A ball screw nut travels without its screw. Something must fill its bore so that the balls stay in their tracks, then hand them over as the screw winds in from the rear and pushes it out in front.

- Nut: 50 mm long. The balls lie between 14 and 36 mm from its front end; in their tracks they leave a 21.5 mm circle free.
- Screw: root 21.5 mm, with a journal of 17 mm diameter, up to 35 mm long, ahead of its thread.
- It is pushed into the loaded nut from the rear, when the balls may have sagged inward.
- Two clips of 1.6 mm wire, one beyond each end of the nut, go on from the side. The front one grips a 17.6 mm diameter, the rear one 19.9 mm, each from about 40° to 114° both sides of its loop.
- Knocks: 60 N along the axis.
- Mass: 50 g at most.
- 4,000 a year.

The mass limit settles the material: 14.4 cm³ weighs 39 g in aluminium and 113 g in steel. It is turned from 6061-T6 bar.

The shank is 21.3 mm, 0.2 under the screw's root, kept to the rear end but for a clip seat and a 0.3 mm chamfer. A ball then climbs only 0.1 mm onto the screw. The socket, 17.25 x 40 mm, takes the whole journal, so shank and thread meet end to end; its wall is 2.0 mm.

In front, a ramp 4 mm long leads down to a 19 mm tip, and lifts sagging balls as the mandrel goes in. The whole is 69 mm long, which leaves room for a clip beyond each end of the nut.

The clip seats are milled 1.7 mm wide and 0.7 mm deep, but not all round. Their edge stands 0.1 mm below the wire's middle, so a knock along the axis hardly lifts the clip. Under the rear seat 1.3 mm of wall remains.

The model, in FreeCAD:

```python
"""Mandrel, built along z with its tip up. z = 0 lies 9 mm behind the nut's front end."""

import math
import FreeCAD as App
import Part
from FreeCAD import Vector

PITCH_D = 25
BALL_D = 3.5
ROOT_D = PITCH_D - BALL_D
FRONT = 1
EDGE = 0.3
MANDREL_D, TIP_D, MANDREL_FRONT, MANDREL_REAR = ROOT_D - 0.2, 19, 12.5, -56.5
TIP_RAMP = 4  # lifts the balls as the mandrel goes in
SOCKET_D, SOCKET_H = 17.25, 40  # slips over the screw's 17 journal (BF 17)
SEAT_H, SEAT_W, SEAT_CUTTER = 0.7, 1.7, 16  # a seat under each clip's jaws, too deep for the wire to cam out
WRAP_END = 114
FRONT_CLIP, REAR_CLIP = (10.7, 12, TIP_D), (-48, 7, MANDREL_D)


def polar(radius, angle, z):
    a = math.radians(angle)
    return Vector(radius * math.cos(a), radius * math.sin(a), z)


def seat_cutter(z, angle, diameter):
    """An arc-shaped slot with round ends, centred on z."""
    bottom = z - SEAT_W / 2
    inner = diameter / 2 - SEAT_H
    middle = inner + SEAT_CUTTER / 2
    outer = inner + SEAT_CUTTER
    # the farthest point of each round end
    end_radius = math.hypot(middle, SEAT_CUTTER / 2)
    end_angle = WRAP_END + math.degrees(math.atan2(SEAT_CUTTER / 2, middle))

    inner_start, inner_end = polar(inner, -WRAP_END, bottom), polar(inner, WRAP_END, bottom)
    outer_start, outer_end = polar(outer, -WRAP_END, bottom), polar(outer, WRAP_END, bottom)
    wire = Part.Wire([
        Part.Arc(inner_start, polar(inner, 0, bottom), inner_end).toShape(),
        Part.Arc(inner_end, polar(end_radius, end_angle, bottom), outer_end).toShape(),
        Part.Arc(outer_end, polar(outer, 0, bottom), outer_start).toShape(),
        Part.Arc(outer_start, polar(end_radius, -end_angle, bottom), inner_start).toShape(),
    ])
    cutter = Part.Face(wire).extrude(Vector(0, 0, SEAT_W))
    cutter.rotate(Vector(0, 0, 0), Vector(0, 0, 1), angle)
    return cutter


# half section, with the chamfers of the outer rims
points = [
    Vector(0, 0, MANDREL_REAR + SOCKET_H),
    Vector(SOCKET_D / 2, 0, MANDREL_REAR + SOCKET_H),
    Vector(SOCKET_D / 2, 0, MANDREL_REAR),
    Vector(MANDREL_D / 2 - EDGE, 0, MANDREL_REAR),
    Vector(MANDREL_D / 2, 0, MANDREL_REAR + EDGE),
    Vector(MANDREL_D / 2, 0, FRONT),
    Vector(TIP_D / 2, 0, FRONT + TIP_RAMP),
    Vector(TIP_D / 2, 0, MANDREL_FRONT - EDGE),
    Vector(TIP_D / 2 - EDGE, 0, MANDREL_FRONT),
    Vector(0, 0, MANDREL_FRONT),
]
profile = Part.Face(Part.makePolygon(points + points[:1]))
mandrel = profile.revolve(Vector(0, 0, 0), Vector(0, 0, 1), 360)

for z, angle, diameter in (FRONT_CLIP, REAR_CLIP):
    mandrel = mandrel.cut(seat_cutter(z, angle, diameter))

result = mandrel
Part.show(result)
```
